Each corner of a test robot's base and platform holds the ends of two legs. This block carries both swivels. The datum is the midpoint between the two joint centres; z runs along the swivels into the block, y from joint to joint, x toward the mounting face.

- Swivel axes at y ±60 mm. In each, two bearing cups 75 mm across and 15.5 mm wide, back to back: z 68 to 83.5 and 115.5 to 131. A 75 mm wiper ring fills z 60 to 63.
- Mounting bar: flat at x 45, with a 3 mm shoulder at z 60. M12 threads at y ±110, z 78 and 112, for screws tightened to 50 kN; a 12 mm dowel at y 0, z 95 stands 20 mm out of the bar.
- Covers, 88 mm square, close each swivel at z 135 with M8 screws at ±33 mm.
- Each leg pushes 20.1 kN at its joint centre, z 0, and swings close to the block on the side away from the bar.
- Eighteen a year.

The legs push at an overhang, so the inner cup of each swivel sees about 41 kN. The two seats of each swivel must also stay in line for the preload. I mill the block from one piece of C45, 90 x 250 x 75 mm.

Each swivel has a 68 mm through bore and a 74.96 mm seat from either side. The 32 mm long shoulder between them backs both cups. The through bores, cut from the first side, locate the block for the second, which keeps the seats in line.

Both legs together tip the block about its inner edge with up to 2 x 20.1 kN x 60 mm = 2.4 kN m. The four screws hold it down with 7 kN m. Their heads are sunk 13 mm. The dowel takes side force off the screws; its hole is reamed 0.03 mm over size so that the block lifts off, and is opened to 14 mm for the first 65 mm.

A 6 mm bevel on the open inner edge gives the legs room to swing. Blackening leaves the seats' size alone.

The model, in FreeCAD:

```python
"""Bearing block."""

import FreeCAD as App
import Part
from FreeCAD import Vector

UP, DOWN = Vector(0, 0, 1), Vector(0, 0, -1)
SIDES = (1, -1)
M8 = (8, 1.25, 6.8)  # d, pitch, core
CLEAR_M12 = 13.5


def drilled(at, way, d, depth):
    return [Part.makeCylinder(d / 2, depth, Vector(*at), way)]


def sunk(at, way, d, depth):
    """A counterbore or spot face."""
    return drilled(at, way, d, depth)


def tapped(at, way, thread, depth):
    d, pitch, core = thread
    return drilled(at, way, core, round(depth + 2 * pitch, 1)) + drilled(at, way, d, depth)


PAIR = 120  # between the two joints of a corner
BAR_W = 250
BLOCK_H, BLOCK_IN, BLOCK_OUT, BLOCK_BEVEL = 90, 60, 135, 6
BLOCK_SCREW_SIDE, BLOCK_SCREW_Z, BLOCK_SCREW_SINK = 110, (78, 112), 13
DOWEL_D = 12
DOWEL_Z = 95
DOWEL_WAY = 65
DOWEL_SLIP = 0.03
BEARING_OD = 75
CUP_T = 15.5
INNER_CUP, SHOULDER_D, SHOULDER_L = 68, 68, 32  # the cups sit back to back on a shoulder of the block
SHOULDER_LOW, SHOULDER_HIGH = INNER_CUP + CUP_T, INNER_CUP + CUP_T + SHOULDER_L
CUP_SEAT = BEARING_OD - 0.04
COVER_SCREW = 33
BLOCK_SCREWS = [(s * BLOCK_SCREW_SIDE, z) for z in BLOCK_SCREW_Z for s in SIDES]
COVER_SCREWS = [(a * COVER_SCREW, b * COVER_SCREW) for a in SIDES for b in SIDES]

ALONG = Vector(1, 0, 0)
BLOCK_HOLES = []
for y, z in BLOCK_SCREWS:
    BLOCK_HOLES += sunk((-BLOCK_H / 2, y, z), ALONG, 20, BLOCK_SCREW_SINK)
    BLOCK_HOLES += drilled((-BLOCK_H / 2, y, z), ALONG, CLEAR_M12, BLOCK_H)
BLOCK_HOLES += sunk((-BLOCK_H / 2, 0, DOWEL_Z), ALONG, DOWEL_D + 2, DOWEL_WAY)
BLOCK_HOLES += drilled((-BLOCK_H / 2, 0, DOWEL_Z), ALONG, DOWEL_D + DOWEL_SLIP, BLOCK_H)
for s in SIDES:
    for x, y in COVER_SCREWS:
        BLOCK_HOLES += tapped((x, y + s * PAIR / 2, BLOCK_OUT), DOWN, M8, 16)

profile = [
    (-BLOCK_H / 2 + BLOCK_BEVEL, BLOCK_IN),  # room for the leg's swing
    (BLOCK_H / 2, BLOCK_IN),
    (BLOCK_H / 2, BLOCK_OUT),
    (-BLOCK_H / 2, BLOCK_OUT),
    (-BLOCK_H / 2, BLOCK_IN + BLOCK_BEVEL),
]
points = [Vector(x, -BAR_W / 2, z) for x, z in profile]
block = Part.Face(Part.makePolygon(points + points[:1])).extrude(Vector(0, BAR_W, 0))

bores = []
mouth = CUP_SEAT / 2 + 0.5
for s in SIDES:
    y = s * PAIR / 2
    bores += drilled((0, y, BLOCK_IN), UP, SHOULDER_D, BLOCK_OUT - BLOCK_IN)
    for face, way, depth in ((BLOCK_OUT, DOWN, BLOCK_OUT - SHOULDER_HIGH), (BLOCK_IN, UP, SHOULDER_LOW - BLOCK_IN)):
        bores += sunk((0, y, face), way, CUP_SEAT, depth)
        bores.append(Part.makeCone(mouth, mouth - 1, 1, Vector(0, y, face), way))

result = block.cut(bores).cut(BLOCK_HOLES).removeSplitter()
Part.show(result)
```
